This link carries the pull of a knee drive in a running robot's thigh down to a lever on the shank. It joins two parallel 16 mm pins, 248 mm apart, each in a clevis 13 mm wide and open to 19 mm from the pin; each pin runs in a needle cup 22 mm across and 12 mm long, and an O-ring of 22 mm bore and 1.5 mm cord must keep the grease in at each side. The pull reaches 17.8 kN at both ends of the travel, and at full fold a 20 mm shaft stands beside the link, its centre 40.7 mm above the lower pin and 16.8 mm to the side. We need 40 a year, as light as the load allows.

The folded knee decides the outline. At the shaft's height only 16.8 − 10 = 6.8 mm is free beside the link's centre line. The bar therefore tapers from 20 mm wide at the upper pin to 11.2 mm at the lower one. It is 6.3 mm to a side at the shaft, which leaves 0.5 mm; a parallel 20 mm bar would hit it.

It is milled from 7075 plate, 12 mm thick, so it has 0.5 mm at each side of the clevis. Eyes of 16 mm radius leave 5 mm round the needle cups, which are pressed in. A recess 0.7 mm deep round each bore, with the side gap, squeezes the O-ring's cord from 1.5 to 1.2 mm. The eye is the weakest section: 17,800 N over 114 mm² is 156 MPa on average. Blends of 12 mm radius lead the bar into the eyes.

CAD program (FreeCAD, mm):

```python
"""Knee link."""

import math
import FreeCAD as App
import Part
from FreeCAD import Vector

THIGH = 400
PRESS = 0.03
X = Vector(1, 0, 0)

KNEE_DRIVE = 152
LINK_T = 12
LINK_EYE = 16
LINK_HALF = (10, 5.6)
NEEDLES = {"Needle bearing": (16, 22, 12), "Crank bearing": (25, 32, 12)}  # drawn cups to ISO 3245
CLEVIS = LINK_T / 2 + 0.5
LINK_SEAL = (22, 1.5)
GLAND = (2, 1.2)


def mirrored(points):
    return [Vector(p.x, -p.y, p.z) for p in reversed(points)]


def blended(eye, half, along, out, radius):
    """The start, middle and end of the arc that rounds the corner between an eye and the link's side."""
    reach = LINK_EYE + radius
    off = half * out.y + radius
    way = out * off + along * math.sqrt(reach**2 - off**2)
    center = eye + way
    middle = (way * (-1 / reach) - out).normalize()
    return [eye + way * (LINK_EYE / reach), center + middle * radius, center - out * radius]


def make_knee_link():
    """It tapers toward the knee, to pass the knee shaft when the leg is folded."""
    long = THIGH - KNEE_DRIVE
    taper = LINK_HALF[0] - LINK_HALF[1]
    down = Vector(0, -taper, -long).normalize()
    out = Vector(0, long, -taper).normalize()

    top = Vector(-LINK_T / 2, 0, 0)
    bottom = Vector(-LINK_T / 2, 0, -long)
    upper = blended(top, LINK_HALF[0], down, out, 12)
    lower = blended(bottom, LINK_HALF[1], down * -1, out, 12)[::-1]
    upper_left, lower_left = mirrored(upper), mirrored(lower)

    profile = [
        Part.Arc(upper_left[-1], top + Vector(0, 0, LINK_EYE), upper[0]),
        Part.Arc(*upper),
        Part.LineSegment(upper[-1], lower[0]),
        Part.Arc(*lower),
        Part.Arc(lower[-1], bottom - Vector(0, 0, LINK_EYE), lower_left[0]),
        Part.Arc(*lower_left),
        Part.LineSegment(lower_left[-1], upper_left[0]),
        Part.Arc(*upper_left),
    ]
    link = Part.Face(Part.Wire([c.toShape() for c in profile])).extrude(X * LINK_T)

    for z in (0, -long):
        for s in (1, -1):
            link = link.cut(Part.makeCylinder(LINK_SEAL[0] / 2 + GLAND[0], GLAND[1], Vector(s * (CLEVIS - GLAND[1]), 0, z), X * s))
        bore = (NEEDLES["Needle bearing"][1] - PRESS) / 2
        link = link.cut(Part.makeCylinder(bore, LINK_T + 0.6, Vector(-LINK_T / 2 - 0.3, 0, z), X))
    return link


result = make_knee_link()
Part.show(result)
```
